Elastic end stop for a robot arm's elbow joint, one for each direction: 400 a year.
- At the end of its swing, a pin on the upper arm meets a loose steel dog and drives it along an arc of 56 mm radius into this part.
- Estimated worst case, from top speed with the arm stretched and loaded: 22 J, to be taken within 20 mm of travel and with no more than 2.3 kN. A crash test must confirm it.
- Datum: the elbow's axis and the flat floor of a round well, 65 mm in radius and 18 mm deep. The reducer's flange, 8 mm thick, fills the bottom of its middle to 47.5 mm radius; above that the reducer is narrower.
- The dog's end face is 16 mm wide and 12 mm high. At rest it lies 56 degrees from a fixed lug, whose outer corner runs into the well's wall with a 3.5 mm radius. The part fills this arc, so that the dog stays in place.
- On its way from the other side, the pin's end sweeps over the part, 13 mm above the floor.
- Clean room, 0 to 40 °C.

Energy and force together set the travel. With force rising evenly to 2.3 kN, 22 J needs 2 x 22/2,300 = 0.019 m. The 56 degree arc is 55 mm long at its middle, so the pad is squeezed by 35%. Its section of 14 x 12 mm then carries 2,300/168 = 14 MPa. That calls for a hard elastomer, so I take cast urethane of 95 Shore A.

Rubber keeps its volume, so the section must swell, to about 168/0.65 = 258 mm². The channel offers at least 17.5 x 18 = 315 mm², and more above the flange. At rest the pad keeps 1.5 mm from the flange and 2 mm from the wall.

Its height of 12 mm matches the dog's face and lets the pin pass 1 mm above. Corners of 2 mm radius clear the rounded root of the lug; a sharp corner would foul it.

One end is glued to the lug and the rest is free to slide and swell. The shape is the same all through, so it is cut from sheet by water jet, and the same pad fits either side of the dog. A laser would char urethane of this thickness and give off poisonous fumes.

The part in FreeCAD (millimetres):

```python
"""Elbow stop pad."""

import math
import FreeCAD as App
import Part
from FreeCAD import Vector

ELBOW_STOP_R = 56
ELBOW_STOP_PAD = 56  # degrees
STOP_PAD_W = 14
STOP_PAD_H = 12
STOP_PAD_CORNER = 2


def polar(r, angle):
    return Vector(r * math.cos(math.radians(angle)), r * math.sin(math.radians(angle)), 0)


def sector(inner, outer, half_angle):
    a, b = polar(outer, -half_angle), polar(outer, half_angle)
    c, d = polar(inner, half_angle), polar(inner, -half_angle)
    return Part.Face(Part.Wire([
        Part.Arc(a, polar(outer, 0), b).toShape(),
        Part.LineSegment(b, c).toShape(),
        Part.Arc(c, polar(inner, 0), d).toShape(),
        Part.LineSegment(d, a).toShape(),
    ]))


plan = sector(ELBOW_STOP_R - STOP_PAD_W / 2, ELBOW_STOP_R + STOP_PAD_W / 2, ELBOW_STOP_PAD / 2)
pad = plan.extrude(Vector(0, 0, STOP_PAD_H))
corners = [e for e in pad.Edges if e.BoundBox.ZLength > STOP_PAD_H / 2]
pad = pad.makeFillet(STOP_PAD_CORNER, corners)

result = pad
Part.show(result)
```
